About 340 m³/h of air must stay among the fins of a heat sink in a rack unit, and the wall at the right of this duct also bears half of the sink and its modules, 10.6 kg in all. From the case's midline, front face and underside, the fins end 180.5 mm out, and the sink's base, 165 to 345 mm back, rests 77.5 mm high on M5 screws 194 mm out at 180, 255 and 330 mm back. Behind it a roof plate at the same height has M4 screws 194 mm out at 356 and 394 mm back; in front, a deck's underside is 99 mm high, with a lip hanging 163 mm back. The fan plate ends 79.5 mm back, the rear panel starts at 427 mm, the case wall is 213.3 mm out, and the floor, 1.5 mm high, has M4 studs 200 mm out at 95, 150 and 418 mm back. We build 1,000 a year for indoor use.

One folded sheet can be both air guide and shelf. I use 1.5 mm galvanised steel, laser cut and bent to a channel that opens towards the case wall, so the side facing the fins stays smooth. It stands 1.5 mm from the last fin, which leaves the air little way round.

The ledge, 22 mm wide, has pressed-in nuts for the sink and the roof plate, so both are screwed down from above. Half the load is 10.6 × 9.81 / 2 = 52 N, acting 10.5 mm outside the web. Over the sink's 180 mm that bends the ledge with 52 × 10.5 / (180 × 1.5² / 6) = 8 MPa.

In front of the sink there is no ledge. There the web rises to 98.7 mm, just under the deck, and closes the side of the space behind the fans.

The foot is 26 mm wide. All three floor studs lie before or behind the ledge, so their nuts can be reached from above.

CAD program (build123d, mm):

```python
"""Right duct wall. Keeps the air in the fins; its ledge carries the heat sink."""

from build123d import *

SIDES = (-1, 1)
UP = (0, 0, 1)
BACK = (0, 1, 0)
HANGING = (Align.CENTER, Align.CENTER, Align.MAX)
CLEAR = {2.5: 2.9, 3: 3.4, 4: 4.5, 5: 5.5, 6: 6.6, 8: 8.4, 10: 11, 12: 13.5}
CLINCH = {3: (4.2, 6.3, 1.5), 4: (5.4, 7.9, 2), 5: (6.4, 8.7, 2), 6: (8.7, 11, 4), 8: (10.5, 12.7, 5.5)}  # hole, body, height
T = 1.5  # sheet; its cut edges are brushed, and drawn square
R = 1.5  # inside bend radius
BEND = R + T
GRID_Z = 167.5
SEAT_LOW = -6
TONGUE_T = 3
TONGUE_TOP = SEAT_LOW - TONGUE_T
FAN_Y = 40
FAN_Z = 50
FAN_T = 38
PLATE_Y = FAN_Y + FAN_T
DUCT_X, DUCT_LEDGE, DUCT_FOOT, DUCT_END = 182, 204, 208, 426
DUCT_STUD_X, DUCT_STUD_Y = 200, (95, 150, 418)
BAR_T = 5
GRID_BAR_Z = GRID_Z + TONGUE_TOP - TONGUE_T - BAR_T  # undersides
LINK_Z = GRID_BAR_Z - BAR_T
MODULE_H = 52
MODULE_Y = 255
SINK_L = 180
SINK_BASE = 16
SINK_TOP = LINK_Z - MODULE_H
LEDGE_Z = SINK_TOP - SINK_BASE
SINK_FRONT = MODULE_Y - SINK_L / 2
LEDGE_SCREW_X, SINK_SCREW_Y = 194, (-75, 0, 75)
GRID_POST_H = 50
DECK_Z = GRID_BAR_Z - GRID_POST_H
SUPPORT_Y, SUPPORT_SCREW_Y = 408, (356, 394)


def at(x=0, y=0, z=0, way=UP):
    """A place whose z axis points along way."""
    return Location(Plane((x, y, z), x_dir=(0, 1, 0) if way[0] else (1, 0, 0), z_dir=way))


def lifted(places, height):
    """The same places, further out along their axes."""
    return [place * Pos(0, 0, height) for place in places]


def behind(places, grip):
    """The places on the far side of a grip, facing the other way."""
    return [place * Pos(0, 0, -grip) * Rot(180, 0, 0) for place in places]


DUCT_STUDS = [at(s * DUCT_STUD_X, y) for s in SIDES for y in DUCT_STUD_Y]
SINK = at(0, MODULE_Y, SINK_TOP)
SINK_SCREWS = [SINK * at(s * LEDGE_SCREW_X, y) for s in SIDES for y in SINK_SCREW_Y]
SUPPORT_SCREWS = [at(s * LEDGE_SCREW_X, y, LEDGE_Z + T) for s in SIDES for y in SUPPORT_SCREW_Y]


def across(y):
    """The plane at y, with x to the right and z up; it looks to the front."""
    return Plane.XZ.offset(-y)


def folded(plane, path, thick=T, radius=R):
    """Section of a folded sheet. The path is one face; the metal lies to its left."""
    points = [Vector(p) for p in path]
    ways = [(b - a).normalized() for a, b in zip(points, points[1:])]
    lefts = [Vector(-w.Y, w.X) for w in ways]
    others = [p + (a + b) * (thick / (1 + a.dot(b))) for p, a, b in zip(points, lefts[:1] + lefts, lefts + lefts[-1:])]
    with BuildSketch(plane) as section:
        Polygon(*points, *reversed(others), align=None)
        for k in range(1, len(ways)):
            inner, outer = (others[k], points[k]) if ways[k - 1].cross(ways[k]).Z > 0 else (points[k], others[k])
            fillet(section.vertices().sort_by_distance(inner)[0], radius)
            fillet(section.vertices().sort_by_distance(outer)[0], radius + thick)
    return section.sketch


def patch(plane, u0, u1, v0, v1, radius=0):
    """A rectangle between two pairs of edges."""
    with BuildSketch(plane) as sketch:
        with Locations(((u0 + u1) / 2, (v0 + v1) / 2)):
            Rectangle(abs(u1 - u0), abs(v1 - v0))
        if radius:
            fillet(sketch.vertices(), radius)
    return sketch.sketch


def pierce(places, d, depth=T):
    """Holes from the face at each place into the metal."""
    with Locations(*places):
        Cylinder(d / 2, depth, align=HANGING, mode=Mode.SUBTRACT)


front = PLATE_Y + T + 0.5
with BuildPart() as wall:
    extrude(folded(across(front), [(DUCT_X, LEDGE_Z - BEND - 1), (DUCT_X, T), (DUCT_FOOT, T)]), DUCT_END - front, dir=BACK)
    extrude(folded(across(SINK_FRONT), [(DUCT_LEDGE, LEDGE_Z), (DUCT_X, LEDGE_Z), (DUCT_X, FAN_Z)]), SUPPORT_Y - SINK_FRONT, dir=BACK)
    extrude(patch(Plane.YZ.offset(DUCT_X), front, SINK_FRONT - 5, FAN_Z, DECK_Z - T - 0.3), T)
    pierce(behind(SINK_SCREWS, SINK_BASE + T), CLINCH[5][0])
    pierce(behind(SUPPORT_SCREWS, 2 * T), CLINCH[4][0])
    pierce(lifted(DUCT_STUDS, 2 * T), CLEAR[4])

result = wall.part
```
